Background: a winding crank is stowed flat against the inside of a gramophone's lid. Spring clips grip it further along; this part locates its free end.

- The crank's end is a 6 mm rod with an M6 thread, its axis 13 mm from the lid's inner face.
- The user slides the end in lengthways, then presses the rest into the clips.
- The rod is free for the last 45 mm before its tip.
- The lid is 9 mm plywood, which must not be pierced.
- A hand tugging at the crank may pull it away from the lid with 20 N.
- The record spindle's tip comes within 36 mm of the panel when the lid is closed.

We need 3,000 a year.

A plain hole is all that the rod's end needs, as the clips stop it from sliding out. The part is an angle of 1.5 mm DC01 steel, 14 mm wide, with a 6.5 mm hole in its upright leg, 13 mm from the lid. The 0.25 mm of play all round lets the rod enter slightly askew.

The upright is 20 mm high, which leaves 3.75 mm of metal above the hole and on both sides of it.

A single 3 x 8 mm wood screw holds the foot, with 6.5 mm of it in the plywood. One is enough against turning, because the stowed rod keeps the eye in line. A pull of 20 N acts 9 mm from the screw. At the screw hole, where 10.8 mm of width remains, that gives 180 / (10.8 x 1.5² / 6) = 44 MPa.

It is laser-cut, bent once, tumbled so that the hole does not scrape the thread, and nickel-plated.

The model, in FreeCAD:

```python
"""Crank eye."""

import FreeCAD as App
import Part
from FreeCAD import Vector

CLEAR_3 = 3.2
LEVER_T = 1.5
CRANK_CLIP_H = 13
CRANK_D = 6

reach = 9
inside = reach - LEVER_T / 2
outside = reach + LEVER_T / 2


def edges_at(shape, point):
    return [e for e in shape.Edges if e.CenterOfMass.isEqual(point, 1e-5)]


profile = Part.makePolygon(
    [
        Vector(-6, -14 / 2, 0),
        Vector(outside, -14 / 2, 0),
        Vector(outside, -14 / 2, CRANK_CLIP_H + 7),
        Vector(inside, -14 / 2, CRANK_CLIP_H + 7),
        Vector(inside, -14 / 2, LEVER_T),
        Vector(-6, -14 / 2, LEVER_T),
        Vector(-6, -14 / 2, 0),
    ]
)
eye = Part.Face(profile).extrude(Vector(0, 14, 0))

# the bend, outside and inside
eye = eye.makeFillet(2 * LEVER_T, edges_at(eye, Vector(outside, 0, 0)))
eye = eye.makeFillet(LEVER_T, edges_at(eye, Vector(inside, 0, LEVER_T)))

screw_hole = Part.makeCylinder(CLEAR_3 / 2, LEVER_T)
crank_hole = Part.makeCylinder(
    (CRANK_D + 0.5) / 2, LEVER_T, Vector(inside, 0, CRANK_CLIP_H), Vector(1, 0, 0)
)

result = eye.cut(screw_hole).cut(crank_hole)
Part.show(result)
```
